- Floor of a four-rotor camera aircraft, joining arms, electronics and tail. 40 a year; outdoors, up to 60 °C.
- Datum: centre of the motor square, on the face carrying the feet; x right, y forward, z up. Points mirror in x.
- Feet have M3 threads / 2.6 mm locating holes, 2.2 deep. Front: (21.9, 93.8), (21.7, 75.5) / (26.5, 92.0), (26.0, 78.1). Rear: (23.3, −8.0), (23.9, −37.0) / (26.5, −11.9), (28.8, −38.2). Tail, 36 wide, ending at y −94.5: (10, −62) / (12, −84).
- M3 squares: controllers 30.5, y 36.5, on 3 mm grommets; transmitter 20, y −14. Spare transmitter square 25.5, M2, y −22. Camera screws: (10, 66).
- Hot 4.5 mm battery leads touch the lower controller's underside and pass under the transmitter, their sleeve reaching z 6.6.
- Capacitor, 10 × 22: foot (2.5, 7.5, 16), axis rearward, 26° up, 11° left.
- Each motor, at (88.4, ±88.4), lifts 15 N.
- A top plate, fitted before flight, ties the upper ends of arms and tail at z 36; landings and knocks need it.

Thrust bends the floor most along its length. Held at its middle, 44 mm wide and 5 mm thick, it sees at most 2 × 15 × 88.4 × 6 / (44 × 5²) = 14 MPa, which solid PETG bears. Forty a year don't repay a mould, so it is filament printed, flat, with everything rising from one face.

The controller posts are 3 mm high. With the grommets that leaves 3 + 3 − 4.5 = 1.5 mm under the hot leads. The transmitter posts are 7.2 mm high and clear the sleeve by 0.6 mm. Brass inserts in both sets take the M3 screws.

The spare transmitter's posts are 7.2 mm high too. On 4 mm posts and its 3 mm dampers it would sit 7.0 mm up, 0.2 mm below the tops of the first transmitter's posts under it. Two of these also stand only 1.9 mm from the axes of its front screws, in the dampers' way. With all the tops level, the dampers stand flat and carry the spare board 10.2 mm up, 3 mm above every post.

Lobes widen the plate under the arms' feet. Each foot thread gets a countersunk hole from below, and each locating hole a 2 mm peg. The 0.6 mm of play absorbs print scatter, and the screw cones then centre the foot.

A narrow saddle rises between the leads and is hollowed 1 mm larger in radius than the capacitor, for foam tape. It keeps the can from shaking on its legs.

CAD program (CadQuery, mm):

```python
"""Bottom plate. Here z = 0 is its underside, 5 mm below the brief's datum; x and y are the same."""

import math
import cadquery as cq

PLATE_T = 5  # alone it bears full thrust; landings and knocks need the top plate, which ties the roots at their upper ends
FRONT_BOSSES = [(20, 94.5), (20, 74.5)]
REAR_BOSSES = [(22, -6.5), (22, -36.5)]
TAIL_BOSS = (10, -62)
BOSS_R = 4.2
EDGE = 0.4  # chamfer at the print bed, and lead-in of the holes
M3_CLEAR = 3.4
INSERT_D = 4
SHORT_INSERT = 4
INSERT_ROOM = 1  # for the melt under an insert
COUNTERSINK_D = 6.72
FOOT_SCREW = 2  # an arm's lower screws stand so far out along its prongs, which leaves a solid toe for the thrust to press on
PEG_AT, TAIL_PEG = 7, (12, -84)  # pegs on the plate locate each prong, outboard of its screw, and the tail
PEG_D = 2
PEG_H = 1.6
FRONT_ARM = dict(bosses=FRONT_BOSSES, prongs=(-21, 31))
REAR_ARM = dict(bosses=REAR_BOSSES, prongs=(-50, -14))
NOSE_Y, NOSE_BEVEL = 102.5, (5, 1.5)
TAIL_FRONT, TAIL_END, TAIL_HALF = -58, -94.5, 18
TAIL_OUTLINE = [(TAIL_HALF, TAIL_FRONT), (TAIL_HALF, -86.5), (13, -93), (8, TAIL_END)]
FRONT_LOBE = [(29, 94), (29, 78), (26, 73.5)]  # under the prongs
REAR_LOBES = [(29.5, -11.5), (26.5, -15.5)], [(31.5, -35.5), (31, -40.5), (26.3, -41)]  # under the prongs
PLATE_OUTLINE = [(20, NOSE_Y), *FRONT_LOBE, (26, 67), (22, 60), (22, 3), (27, -2.5), *REAR_LOBES[0], (21, -15.5), (21, -26), *REAR_LOBES[1], *TAIL_OUTLINE]
PLATE_CORNER = 3
CAMERA_HOLE = (10, 66)
STACK_Y, STACK_PITCH = 36.5, 30.5  # 30.5 x 30.5 stack pattern
VTX_Y, VTX_PITCH = -14, 20  # 20 x 20 transmitter pattern
SPARE_Y, SPARE_PITCH, SPARE_HOLE = -22, 25.5, 3  # 25.5 x 25.5 transmitter pattern, for M2 inserts and 3 mm dampers
STACK_SEAT, VTX_SEAT, SPARE_SEAT = PLATE_T + 3, PLATE_T + 7.2, PLATE_T + 7.2  # tops of the posts; both transmitters' are level, so that the spare's dampers stand flat
POST_D = 8
SADDLE_STEM, SADDLE_HEAD = ((-1.6, 1.6), (1.6, 8.6)), ((-2.8, 5.2), (-3.4, 6))
SADDLE = [(PLATE_T, *SADDLE_STEM), (11.4, *SADDLE_STEM), (15.8, SADDLE_HEAD[0], (-0.2, 6)), (19, *SADDLE_HEAD), (20.4, *SADDLE_HEAD)]
ELCO_AT, ELCO_YAW, ELCO_TILT = (2.5, 7.5, 21), -11, 26  # the capacitor's foot; it leans up and back
ELCO_D = 10
ELCO_L = 22
TAPE_T = 1


def polar(centre, radius, angle):
    a = math.radians(angle)
    return centre[0] + radius * math.cos(a), centre[1] + radius * math.sin(a)


def both_sides(points):
    return [(side * x, y) for side in (1, -1) for x, y in points]


def symmetric(points):
    return [*points, *((-x, y) for x, y in reversed(points))]


def square(pitch, y=0):
    return [(a * pitch / 2, y + b * pitch / 2) for a, b in ((-1, 1), (1, 1), (1, -1), (-1, -1))]


def level(z):
    return cq.Workplane("XY", origin=(0, 0, z))


def blind_hole(d, depth):
    """From z = 0 down, with a lead-in."""
    r = d / 2
    profile = [(0, 0), (r + EDGE, 0), (r, -EDGE), (r, -depth), (0, -depth)]
    return cq.Workplane("XZ").polyline(profile).close().revolve(360, (0, 0), (0, 1))


def insert_seat(length, sunk=0):
    return blind_hole(INSERT_D, sunk + length + INSERT_ROOM)


def on_prongs(arm, out):
    """A place on each prong of the fork, so far out from its boss."""
    return [polar(boss, out, way) for boss, way in zip(arm["bosses"], arm["prongs"])]


CAPACITOR = cq.Location(ELCO_AT, (0, 0, 1), ELCO_YAW) * cq.Location((0, 0, 0), (1, 0, 0), 90 - ELCO_TILT)
FEET = both_sides([*on_prongs(FRONT_ARM, FOOT_SCREW), *on_prongs(REAR_ARM, FOOT_SCREW), TAIL_BOSS])

seat = insert_seat(SHORT_INSERT)
posts = [(square(STACK_PITCH, STACK_Y), STACK_SEAT), (square(VTX_PITCH, VTX_Y), VTX_SEAT), (square(SPARE_PITCH, SPARE_Y), SPARE_SEAT)]

corners = list(reversed(symmetric(PLATE_OUTLINE)))
outline = (
    cq.Sketch()
    .polygon([*corners, corners[0]])
    .vertices(cq.selectors.BoxSelector((-100, TAIL_FRONT + 1, -1), (100, NOSE_Y + 1, 1)))
    .fillet(PLATE_CORNER)
)
plate = cq.Workplane("XY").placeSketch(outline).extrude(PLATE_T).faces("<Z").edges().chamfer(EDGE)

# the nose is bevelled under the camera, between the arms
bevel = (
    cq.Workplane("YZ")
    .polyline([(NOSE_Y - NOSE_BEVEL[0], PLATE_T), (NOSE_Y, PLATE_T - NOSE_BEVEL[1]), (NOSE_Y, PLATE_T)])
    .close()
    .extrude(FRONT_BOSSES[0][0] - BOSS_R, both=True)
)
plate = plate.cut(bevel)

# posts for the stack and for two sizes of transmitter
for places, top in posts:
    plate = plate.union(level(PLATE_T).pushPoints(places).circle(POST_D / 2).extrude(top - PLATE_T))
for places, top in posts[:2]:
    for x, y in places:
        plate = plate.cut(seat.translate((x, y, top)))
    plate = plate.copyWorkplane(level(top)).pushPoints(places).hole(M3_CLEAR)
plate = (
    plate.copyWorkplane(level(SPARE_SEAT))
    .pushPoints(square(SPARE_PITCH, SPARE_Y))
    .hole(SPARE_HOLE, SPARE_SEAT - PLATE_T / 2)
)
plate = plate.copyWorkplane(level(PLATE_T)).pushPoints(both_sides([CAMERA_HOLE])).hole(M3_CLEAR)

# the capacitor's saddle, hollowed for the can and its tape
sections = [
    cq.Wire.makePolygon(
        [cq.Vector(left, rear, z), cq.Vector(right, rear, z), cq.Vector(right, front, z), cq.Vector(left, front, z)],
        close=True,
    )
    for z, (left, right), (rear, front) in SADDLE
]
can = cq.Workplane(cq.Plane(CAPACITOR)).cylinder(ELCO_L, ELCO_D / 2 + TAPE_T)
plate = plate.union(cq.Workplane(obj=cq.Solid.makeLoft(sections, True))).cut(can)

# a peg and a countersunk hole for each foot of arms and tail
pegs = both_sides([*on_prongs(FRONT_ARM, PEG_AT), *on_prongs(REAR_ARM, PEG_AT), TAIL_PEG])
plate = plate.union(
    level(PLATE_T).pushPoints(pegs).circle(PEG_D / 2).extrude(PEG_H).faces(">Z").edges().chamfer(EDGE)
)
underside = cq.Workplane(cq.Plane((0, 0, 0), (1, 0, 0), (0, 0, -1)))  # its y points to the tail
plate = (
    plate.copyWorkplane(underside)
    .pushPoints([(x, -y) for x, y in FEET])
    .cskHole(M3_CLEAR, COUNTERSINK_D, 90)
)

result = plate
```
